Inside each leg of a toy robot a link keeps the sole flat while the leg swings ±10°. It turns on a 5 mm peg of the foot, the datum, and on a 3 mm shaft 67.5 mm straight above, in a space 1.4 mm deep to either side of its middle plane; a centring spring, 4.4 mm across and 12 mm long as fitted, stands upright with its middle 24.5 mm above the peg and 3 mm behind, and must be squeezed whichever way the link slides, up to 2.2 N. Ledges in the leg flank the link at both ends of that spring, a 5 mm screw ear sits 6.9 mm behind the peg, a hand on the toy's head can put 25 N along the link, and 400,000 are needed a year.

Two holes and a window in a flat bar do the whole job, so the link is one ABS moulding, 2.4 mm thick. That leaves 0.2 mm on either side in its space. It is symmetrical about its middle plane, so one mould serves both legs.

The eyes are bored 3.2 and 5.2 mm, 0.2 mm over shaft and peg, for free swinging. They are 7.6 mm across; a larger lower eye would soon meet the screw ear, which it passes by about 0.6 mm.

The spring sits in a window, 4.8 × 12 mm. Either end of the window pushes it against the leg's ledges, so one spring centres both ways.

The bar is 4.4 mm wide. Free between its pivots it would buckle sideways at about π² × 2,200 × 5.1 / 67.5² = 24 N, no more than the hand's push. The ledges stop it after 0.2 mm, and the longest free stretch, about 36 mm, then stands some 80 N. A thicker bar would rub.

CAD program (FreeCAD, mm):

```python
"""Leg link. X points to the heel and Y up; the origin lies on the middle plane, 27.5 mm below the axis of the foot's peg."""

import math

import FreeCAD as App
import Part
from FreeCAD import Vector

WALL = 1.4
PLAY = 0.1
HIP_Z = 95
LINK_Y, ANKLE_Z = 0, 27.5
PIVOT_HOLE = 5.2
PIVOT_SLEEVE = 7.6
LINK_SHAFT = 3
LINK_THICK = 2.4
LINK_WIDE = 4.4
SPRING = 4.4
SPRING_Y = 3
SPRING_Z = 52
SPRING_LONG = 12


def shaft_hole(d, low, high, lead=0.2):
    """A bore with a lead-in at each end."""
    r = d / 2
    bore = Part.makeCylinder(r, high - low - 2 * lead, Vector(0, 0, low + lead))
    return bore.multiFuse([
        Part.makeCone(r + lead, r, lead, Vector(0, 0, low)),
        Part.makeCone(r, r + lead, lead, Vector(0, 0, high - lead)),
    ])


LINK_TOP = (LINK_Y, HIP_Z)
LINK_FOOT = (LINK_Y, ANKLE_Z)

frame = SPRING + 0.4 + 2 * WALL
corner = 2
bottom = -LINK_THICK / 2


def point(x, y):
    """A point of the outline, on the link's lower face."""
    return Vector(x, y, bottom)


def line(a, b):
    return Part.LineSegment(a, b).toShape()


def arc(a, middle, b):
    return Part.Arc(a, middle, b).toShape()


sleeve = PIVOT_SLEEVE / 2
left = LINK_Y - LINK_WIDE / 2
right = LINK_Y + LINK_WIDE / 2
rise = math.sqrt(sleeve**2 - (LINK_WIDE / 2)**2)  # from a pivot to where its sleeve meets the bar

heel = SPRING_Y + frame / 2
frame_low = SPRING_Z - (SPRING_LONG + 6) / 2
frame_high = SPRING_Z + (SPRING_LONG + 6) / 2
bulge = corner * (1 - math.sqrt(0.5))

foot_left = point(left, ANKLE_Z + rise)
foot_right = point(right, ANKLE_Z + rise)
low_in = point(right, frame_low)
low_a = point(heel - corner, frame_low)
low_b = point(heel, frame_low + corner)
high_a = point(heel, frame_high - corner)
high_b = point(heel - corner, frame_high)
high_in = point(right, frame_high)
top_right = point(right, HIP_Z - rise)
top_left = point(left, HIP_Z - rise)

outline = Part.Wire([
    arc(foot_left, point(LINK_Y, ANKLE_Z - sleeve), foot_right),
    line(foot_right, low_in),
    line(low_in, low_a),
    arc(low_a, point(heel - bulge, frame_low + bulge), low_b),
    line(low_b, high_a),
    arc(high_a, point(heel - bulge, frame_high - bulge), high_b),
    line(high_b, high_in),
    line(high_in, top_right),
    arc(top_right, point(LINK_Y, HIP_Z + sleeve), top_left),
    line(top_left, foot_left),
])
link = Part.Face(outline).extrude(Vector(0, 0, LINK_THICK))

window = Part.makeBox(
    SPRING + 0.4, SPRING_LONG, LINK_THICK + 2,
    Vector(SPRING_Y - (SPRING + 0.4) / 2, SPRING_Z - SPRING_LONG / 2, bottom - 1),
)
link = link.cut(window)

for at, d in ((LINK_TOP, LINK_SHAFT + 2 * PLAY), (LINK_FOOT, PIVOT_HOLE)):
    link = link.cut(shaft_hole(d, -LINK_THICK / 2, LINK_THICK / 2, 0.3).translated(Vector(*at, 0)))

result = link
Part.show(result)
```
